The lower end of a gripper's air cylinder must be closed, yet open again for seal changes with hand tools. Heights are from the gripper's flat base, z = 0, upward into the bore, in millimetres.

- The base bolts to a plate, so nothing may stand below z 0.
- A flat retaining ring supports the part: upper face at z 2.99, inner diameter 30.05, in a groove 0.91 wide from z 2.2.
- The opening is 33.3 wide up to z 3.11, then narrows by a cone, 30° to the axis, from 33.2 to a bore of 31.8 at z 4.32.
- The piston comes down to z 7.35. Its central nose, 14 in diameter, reaches z 2.95. It must not touch this part.
- Air at 7 bar, 556 N in all, 5 to 60 °C; no leakage.
- 800 pieces a year.

Everything here is round and the force is modest, so the cap is turned from 6061-T6 bar and anodised.

Its body is 31.7 mm in diameter and 4.1 mm high, ending 0.25 mm under the piston. A pocket of 15 × 4.5 mm clears the nose by 0.35 mm at its floor.

The O-ring groove, 29.4 mm in diameter and 1.85 mm wide, begins about 0.4 mm above the bore's cone, so the ring seals in the plain bore. A 1.5 mm cord in the 1.2 mm gap is squeezed 20 %.

At the bottom a 32.8 mm flange rests on the retaining ring. Pushed upward, it stops in the cone just after freeing the ring, so the cap cannot slide into the cylinder while the ring is fitted.

To get it out again there is a 23 mm knob over a 20 mm neck, for pliers or two levers. It passes through the ring's opening and ends 0.3 mm above the base.

The model, in build123d:

```python
"""Cap: z = 0 where it bears on its ring, 2.99 above the gripper's base."""

import math
from build123d import *

JAW_STROKE = 12.7
RAMP = 37  # slope of the wedge by which the piston moves the gripper's jaws, from the piston's axis
SIN, COS, TAN = (f(math.radians(RAMP)) for f in (math.sin, math.cos, math.tan))
RAMP_PLAY = 0.15  # between the wedge and each jaw
RAMP_TRAVEL = JAW_STROKE + RAMP_PLAY / COS  # along the jaws: a ramp crosses its play before its jaw follows
PISTON_STROKE = RAMP_TRAVEL / TAN
BORE_TOP = 28.65
BORE_LEAD_ANGLE = 30
CAP_CLIP_T = 0.79
CAP_GROOVE_Z = 2.2  # the lip is three groove depths thick, as the ring asks, and bears the air's pressure only
PISTON_LAND = 0.9
PISTON_GROOVE_WIDTH = 2.15
PISTON_RIM = 2 * PISTON_LAND + PISTON_GROOVE_WIDTH
NOSE_D, NOSE_LENGTH = 14, 4.4  # under the piston's rim, round the head of the piston's screw
END_GAP = 0.25  # the rim keeps so far from the cap and from the bore's end
PISTON_Z = BORE_TOP - END_GAP - PISTON_STROKE - PISTON_RIM
CAP_Z = CAP_GROOVE_Z + CAP_CLIP_T
CAP_FLANGE_D, CAP_FLANGE_T = 32.8, 0.3  # pushed into the bore's cone, it leaves the ring 0.17 to spare
CAP_D, CAP_RING_Z, CAP_LEAD = 31.7, 1.7, 0.2  # the groove starts 0.4 past the bore's cone
CAP_RING_GROOVE_D = 29.4
CAP_RING_GROOVE_WIDTH = 1.85
CAP_CONE_Z = CAP_FLANGE_T + (CAP_FLANGE_D - CAP_D) / 2 / math.tan(math.radians(BORE_LEAD_ANGLE))
CAP_HEIGHT = PISTON_Z - END_GAP - CAP_Z
CAP_POCKET_D, CAP_POCKET_DEPTH = NOSE_D + 1, NOSE_LENGTH + 0.1
KNOB_D, KNOB_HEIGHT, KNOB_NECK_D, KNOB_NECK = 23, 2.7, 20, 1.3  # pliers or two levers draw the cap out by it
BASE = Plane((0, 0, 0), x_dir=(1, 0, 0), z_dir=(0, 0, -1))
ON_FLOOR = (Align.CENTER, Align.CENTER, Align.MIN)


def turned(*profile):
    """A solid of revolution about z through (diameter, z) points."""
    with BuildPart() as solid:
        with BuildSketch(Plane.XZ):
            with BuildLine():
                Polyline([(d / 2, z) for d, z in profile], close=True)
            make_face()
        revolve(axis=Axis.Z)
    return solid.part


blank = turned((0, 0), (CAP_FLANGE_D, 0), (CAP_FLANGE_D, CAP_FLANGE_T), (CAP_D, CAP_CONE_Z), (CAP_D, CAP_HEIGHT), (0, CAP_HEIGHT))
with BuildPart() as cap:
    add(blank)
    with Locations(BASE):
        Cylinder(KNOB_D / 2, KNOB_HEIGHT, align=ON_FLOOR)
    rims = cap.edges().filter_by(GeomType.CIRCLE).sort_by(Axis.Z)
    chamfer([rims[0], rims[-1]], CAP_LEAD)
    with BuildSketch(Plane.XZ):  # O-ring groove, and the neck behind the knob
        for d, z, width in ((CAP_RING_GROOVE_D, CAP_RING_Z, CAP_RING_GROOVE_WIDTH), (KNOB_NECK_D, -KNOB_NECK, KNOB_NECK)):
            with Locations((d / 2, z)):
                Rectangle(CAP_D, width, align=Align.MIN)
    revolve(axis=Axis.Z, mode=Mode.SUBTRACT)
    with Locations((0, 0, CAP_HEIGHT)):  # room for the piston's nose
        Hole(CAP_POCKET_D / 2, CAP_POCKET_DEPTH)

result = cap.part
```
